Between a robot's round forearm tube and its boxy wrist we need a joining piece, 300 a year. The wrist's rear face, the datum, is 154 mm wide and 144 high, with a 90 mm opening in the middle. It has eight M5 threads on a 57.5 mm grid round the centre and two 6 mm dowels at (57.5, 29) and (−57.5, −29). The tube, on the same axis, ends 12 mm from that face. It is 81.96 mm outside and 50 inside, with eight M6 threads on a 66 mm circle and a 5 mm dowel at radius 33, straight above the centre and midway between two of them. Cables run through. The tube is fixed first, the wrist after it. Bending stays below 360 N m, in coolant mist.

A flat plate of 6061-T6 follows the wrist's outline, 154 x 144 mm. It is milled from plate in two set-ups and painted.

It is 15 mm thick. The tube's end sits 3 mm deep in an 82 mm recess, which centres it and leaves 12 mm for the M6 screws: 5.5 clamped and 6.5 for their heads. These go in from the wrist's side before the wrist closes it, and lie within the 90 mm opening. At 360 N m each sees at most 4 × 360 / (8 × 0.066) = 2.7 kN.

The M5 screws go in from the tube's side, outside the tube, with heads sunk 9 mm. A row of three carries 360 / 0.115 = 3.1 kN.

One wrist dowel has a round hole. The other has a slot that points at the centre, so that small errors in pitch don't bind. The tube's dowel has a slot too, 7 x 5.02 mm and 5 deep, that points at the centre: the recess already centres the tube with 0.04 mm of play, so in a round hole the dowel could bind once its radius is more than about 0.02 mm out. The 50 mm bore continues the tube's for the cables. Against the mist, both joints are closed with flange sealant and the screws are set in threadlocker.

CAD program (CadQuery, mm):

```python
"""Wrist plate."""

import math
import cadquery as cq

CLEARANCE = {3: 3.4, 4: 4.5, 5: 5.5, 6: 6.6, 8: 9, 10: 11, 12: 13.5}
COUNTERBORE = {3: 6.5, 4: 8, 5: 10, 6: 11, 8: 15, 10: 18, 12: 20}
DRILL_POINT = 140
LEAD_IN = 0.6  # at bores, pilots and shaft ends
DOWEL_SLOT = (2, 0.02, 1)  # a slot is so much longer, wider and deeper than the dowel's end that it takes

TUBE = 82
TUBE_BORE = 50
TUBE_RECESS = 3
FORK_HIGH = 72
FORK_SIDE = 77
FORK_END = 306
PLATE_END = 321
FORK_CORNER = 4
PLATE_GRID = 57.5
WRIST_BOLTS = [(i * PLATE_GRID, j * PLATE_GRID) for i in (-1, 0, 1) for j in (-1, 0, 1) if i or j]
WRIST_BOLT, WRIST_GRIP = 5, 6
WRIST_DOWELS = [(j * PLATE_GRID, j * 29, 0) for j in (-1, 1)]
WRIST_DOWEL_D, WRIST_DOWEL_LENGTH = 6, 12
TUBE_END_BOLT, TUBE_END_GRIP = 6, 5.5
WRIST_PLATE_THICK = PLATE_END - FORK_END
TUBE_SEAT = WRIST_PLATE_THICK - TUBE_RECESS
TUBE_DOWEL = (0, 33, TUBE_SEAT)
TUBE_DOWEL_D, TUBE_DOWEL_LENGTH = 5, 8


def point_of(d):
    return d / 2 / math.tan(math.radians(DRILL_POINT / 2))


def bored():
    """The stepped bore: the tube's recess and the way through, with their lead-ins."""
    r, core, top = TUBE / 2, TUBE_BORE / 2, WRIST_PLATE_THICK
    return (
        cq.Workplane("XZ")
        .polyline([
            (0, top), (r + LEAD_IN, top), (r, top - LEAD_IN), (r, TUBE_SEAT),
            (core + LEAD_IN, TUBE_SEAT), (core, TUBE_SEAT - LEAD_IN), (core, 0), (0, 0),
        ])
        .close()
        .revolve(360, (0, 0), (0, 1))
    )


def reamed(at, d, length):
    r, core, depth = d / 2, (d - 0.2) / 2, length / 2 + 3
    return (
        cq.Workplane("XZ")
        .polyline([(0, 0), (r, 0), (r, depth - 1), (core, depth - 1), (core, depth), (0, depth + point_of(2 * core))])
        .close()
        .revolve(360, (0, 0), (0, 1))
        .translate(at)
    )


def dowel_slot(at, way, d, length):
    """The slot for a dowel's free end. It points at the z axis: the pilot or the opposite dowel places the joint, and this one only clocks it."""
    angle = math.degrees(math.atan2(at[1], at[0]))
    return (
        cq.Workplane("XY", origin=at)
        .slot2D(d + DOWEL_SLOT[0], d + DOWEL_SLOT[1], angle)
        .extrude(way * (length / 2 + DOWEL_SLOT[2]))
    )


plate = (
    cq.Workplane("XY")
    .box(2 * FORK_SIDE, 2 * FORK_HIGH, WRIST_PLATE_THICK, centered=(True, True, False))
    .edges("|Z")
    .fillet(FORK_CORNER)
    .cut(bored())
    .faces(">Z")
    .workplane(origin=(0, 0, WRIST_PLATE_THICK))
    .pushPoints(WRIST_BOLTS)
    .cboreHole(CLEARANCE[WRIST_BOLT], COUNTERBORE[WRIST_BOLT], WRIST_PLATE_THICK - WRIST_GRIP)
    .faces("<Z")
    .workplane(origin=(0, 0, 0))
    .polarArray(33, 22.5, 360, 8)
    .cboreHole(CLEARANCE[TUBE_END_BOLT], COUNTERBORE[TUBE_END_BOLT], TUBE_SEAT - TUBE_END_GRIP)
    .cut(reamed(WRIST_DOWELS[0], WRIST_DOWEL_D, WRIST_DOWEL_LENGTH))
    .cut(dowel_slot(WRIST_DOWELS[1], 1, WRIST_DOWEL_D, WRIST_DOWEL_LENGTH))
    .cut(dowel_slot(TUBE_DOWEL, -1, TUBE_DOWEL_D, TUBE_DOWEL_LENGTH))  # the recess centres the tube
)

result = plate
```
